A glass lifter's gripping frame swivels 90° each way on an upright 25 mm pin. Two arms, above and below the head, join the pin to a block 72 mm wide that carries the frame; this is the lower arm. Measured forward from the pin's axis, the block stands on it from 80 to 125 mm. A locking tab, 48 mm wide and 10 mm thick, hangs below its front edge. With 280 kg held upright the arm is pushed back against the pin with 12 kN; with the glass turned past face down it can be pulled forward with 6 kN. A fixed screw head, 13 mm across, projects 6 mm below the arm's top face, 25 mm behind the axis, and should end the swivel. 150 a year.

The main load runs straight along the arm, from block to pin, so a flat plate carries it. I laser-cut it from 12 mm S355 and weld it to the block over the full 72 mm width. The 25 mm bore bears 12,000 / (25 × 12) = 40 MPa.

The swivel stop is a half-circle slot round the back of the bore, 13.5 mm wide on a 25 mm radius. The screw head runs in it and meets its ends 90° either way. The slot leaves only 5.7 mm of steel toward the bore and 4.2 mm toward the rounded end. That is acceptable because the 12 kN presses on the front of the bore, where the plate is whole. The 6 kN pulls the inner strip like a strap round the pin, at 6,000 / (2 × 5.7 × 12) = 44 MPa.

The back end is a full 36 mm radius, so no corner swings out as the fork turns.

The part in build123d (millimetres):

```python
"""Lower fork plate."""

from math import acos, sin, tan
from build123d import *

CAP_HEAD = {3: (5.5, 3, 2.5), 4: (7, 4, 3), 5: (8.5, 5, 4), 6: (10, 6, 5), 8: (13, 8, 6), 10: (16, 10, 8), 12: (18, 12, 10)}  # ISO 4762
TILT_PIN_D = 25
SWIVEL_X = -90
SWIVEL_HALF = 90
SWIVEL_STOP_R = 25
FORK_T = 12
FORK_W = 72
FORK_X = (-215, -170)


def outline(*corners):
    """A face from corners (x, y) or (x, y, radius)."""
    edges, ends = [], []
    for before, corner, after in zip(corners[-1:] + corners[:-1], corners, corners[1:] + corners[:1]):
        p = Vector(corner[:2])
        if len(corner) < 3:
            ends.append((p, None, p))
            continue
        a, b = (Vector(before[:2]) - p).normalized(), (Vector(after[:2]) - p).normalized()
        half = acos(a.dot(b)) / 2
        leg = corner[2] / tan(half)
        ends.append((p + a * leg, p + (a + b).normalized() * corner[2] * (1 / sin(half) - 1), p + b * leg))
    for (start, middle, end), following in zip(ends, ends[1:] + ends[:1]):
        if middle is not None:
            edges.append(Edge.make_three_point_arc(start, middle, end))
        if (following[0] - end).length > 1e-4:
            edges.append(Edge.make_line(end, following[0]))
    face = Face(Wire(edges))
    return face if face.normal_at().Z > 0 else -face


def holes(d, *points):
    with Locations(*points):
        Circle(d / 2, mode=Mode.SUBTRACT)


def arc_slot(centre, r, first, last, w):
    arc = Edge.make_circle(r, Plane(Vector(centre)), first, last)
    SlotArc(arc, w, mode=Mode.SUBTRACT)


def fork_plate():
    r, front = FORK_W / 2, FORK_X[0] - SWIVEL_X
    add(outline((front, -r), (r, -r, r), (r, r, r), (front, r)))
    holes(TILT_PIN_D, (0, 0))


with BuildPart() as part:
    with BuildSketch():
        fork_plate()
        arc_slot((0, 0), SWIVEL_STOP_R, -SWIVEL_HALF, SWIVEL_HALF, CAP_HEAD[8][0] + 0.5)  # limits the swivel, behind the bore, where the pin presses only with the smaller load
    extrude(amount=FORK_T)

result = part.part
```
